When the robot drops on its knees, the lower leg hits the ground with a good part of 127 kg behind it. Design a guard that takes the scrapes and dents in place of the leg's milled frame.

All heights are below the knee axis, and "ahead" is the way the knee points. The leg has two flat, parallel sides, 116 mm apart. Its front wall lies 50 mm ahead of the axis and runs from 46 to 270 mm down. Each side has M4 threads at 166 and 240 mm, both 8 mm ahead.

On one side a service hatch takes up 58 to 146 mm down, from 20 mm behind the axis to 27 mm ahead. It must open with the guard in place. The same guard should fit left and right legs. Four a year; a bent one will simply be replaced.

A guard that gets replaced should be cheap and should give way before the frame does. I use 2 mm 5052 sheet, cut by laser and bent four times by 45°. This alloy bends to the 3 mm inside radius and dents without cracking.

The section is a U with bevelled corners. Its inside is 116 mm wide, so it slides on from the front and lies flat on both sides. The front face stands 26 mm clear of the leg's wall, which is room to buckle into. The bevels of 24 mm let the leg slide off an edge.

It covers 70 to 270 mm below the knee. Only a tab from 150 to 258 mm reaches back to the screws. Elsewhere the flanks begin 32 mm ahead of the axis, so the hatch is free by 5 mm in front and 4 mm below. Both flanks are cut alike, and the guard fits either leg.

CAD program (build123d, mm):

```python
"""Shin guard."""

import math
from build123d import *

SHANK = 380
CLEAR = {2.5: 2.9, 3: 3.4, 4: 4.5, 5: 5.5, 6: 6.6, 8: 9}
HEAD = {2.5: 4.5, 3: 5.5, 4: 7, 5: 8.5, 6: 10, 8: 13}
PLATE = 10
GUARD_T = 2
SHEET_RADIUS = 3
LEG_IDLE = -66
SHANK_INNER = 40
HATCH = (58, 146, -20, 27)
SHIN, SHIN_FRONT, SHIN_FACET, SHIN_TAB, SHIN_HOLES = (70, 270), 78, 24, (150, 258, -24), [(166, 8), (240, 8)]
DOWN = (Align.CENTER, Align.CENTER, Align.MAX)


def polar(radius, angle, centre=(0, 0)):
    return centre[0] + radius * math.cos(math.radians(angle)), centre[1] + radius * math.sin(math.radians(angle))


def tangents(circles):
    """For each circle (x, y, r), taken anticlockwise, the angle from its centre at which a band round them all leaves it."""
    return [math.degrees(math.atan2(b[1] - a[1], b[0] - a[0]) - math.acos((a[2] - b[2]) / math.dist(a[:2], b[:2]))) for a, b in zip(circles, circles[1:] + circles[:1])]


def around(*circles):
    """A face bounded by arcs of the circles (x, y, r) and their tangents. A negative r is a hollow corner, 0 a sharp one."""
    ways, edges = tangents(circles), []
    for k, (x, y, r) in enumerate(circles):
        after = circles[(k + 1) % len(circles)]
        sweep = math.copysign((ways[k] - ways[k - 1]) * math.copysign(1, r) % 360, r)
        if r:
            edges.append(Edge.make_three_point_arc(*(polar(r, ways[k] - sweep * f, (x, y)) for f in (1, 0.5, 0))))
        edges.append(Edge.make_line(polar(r, ways[k], (x, y)), polar(after[2], ways[k], after)))
    return Face(Wire(edges))


def rounded(*corners):
    """A polygon, taken anticlockwise, whose corners (x, y, r) are rounded."""
    circles = []
    for a, (x, y, r), b in zip(corners[-1:] + corners[:-1], corners, corners[1:] + corners[:1]):
        back, ahead = Vector(a[0] - x, a[1] - y).normalized(), Vector(b[0] - x, b[1] - y).normalized()
        centre = Vector(x, y) + (back + ahead) * (r / abs(back.cross(ahead).Z))
        circles.append((centre.X, centre.Y, math.copysign(r, ahead.cross(back).Z)))
    return around(*circles)


def pad(sketch, z0, z1, plane=Plane.XY, mode=Mode.ADD):
    """Extrudes a sketch from z0 to z1 over its plane."""
    extrude(plane.offset(z0) * sketch, amount=z1 - z0, dir=plane.z_dir, mode=mode)


def pocket(sketch, z0, z1, plane=Plane.XY):
    pad(sketch, z0, z1, plane, Mode.SUBTRACT)


def holes(plane, points, d, depth, lead_in=0):
    """Holes down from a face."""
    with Locations(plane), Locations(*points):
        Cylinder(d / 2, depth, align=DOWN, mode=Mode.SUBTRACT)
        if lead_in:
            Cone(d / 2, d / 2 + lead_in, lead_in, align=DOWN, mode=Mode.SUBTRACT)


def screw_holes(plane, points, thread, depth, sunk=0):
    """Clearance holes, counterbored by sunk."""
    holes(plane, points, CLEAR[thread], depth)
    if sunk:
        holes(plane, points, HEAD[thread] + 1, sunk)


def folded(line, thickness, radius=SHEET_RADIUS):
    """The section of a sheet whose outer face follows line, turning left at every bend."""
    ways = [(Vector(b) - Vector(a)).normalized() for a, b in zip(line, line[1:])]
    left = [Vector(-w.Y, w.X) for w in ways]
    inner = [Vector(p) + (m + n) * (thickness / (1 + m.dot(n))) for p, m, n in zip(line, left[:1] + left, left + left[-1:])]
    bends = [0, *[1] * (len(line) - 2), 0]
    return rounded(*((*p, b * (radius + thickness)) for p, b in zip(line, bends)), *((p.X, p.Y, b * radius) for p, b in zip(inner[::-1], bends)))


SHIN_HALF = (SHANK_INNER + PLATE - LEG_IDLE) / 2 + GUARD_T
SHIN_LINE = [(SHIN_TAB[2], -SHIN_HALF), (SHIN_FRONT - SHIN_FACET, -SHIN_HALF), (SHIN_FRONT, SHIN_FACET - SHIN_HALF), (SHIN_FRONT, SHIN_HALF - SHIN_FACET), (SHIN_FRONT - SHIN_FACET, SHIN_HALF), (SHIN_TAB[2], SHIN_HALF)]

edge, far = HATCH[3] + 5, SHIN_TAB[2] - 9
with BuildPart() as guard:
    pad(folded(SHIN_LINE, GUARD_T), *SHIN, Plane.YZ)
    pocket(rounded((0, far, 0), (SHIN_TAB[0], far, 0), (SHIN_TAB[0], edge, 4), (0, edge, 0)), -SHIN_HALF, SHIN_HALF)
    pocket(rounded((SHIN_TAB[1], far, 0), (SHANK, far, 0), (SHANK, edge, 0), (SHIN_TAB[1], edge, 4)), -SHIN_HALF, SHIN_HALF)
    screw_holes(Plane.XY.offset(SHIN_HALF), SHIN_HOLES, 4, 2 * SHIN_HALF)

result = guard.part
```
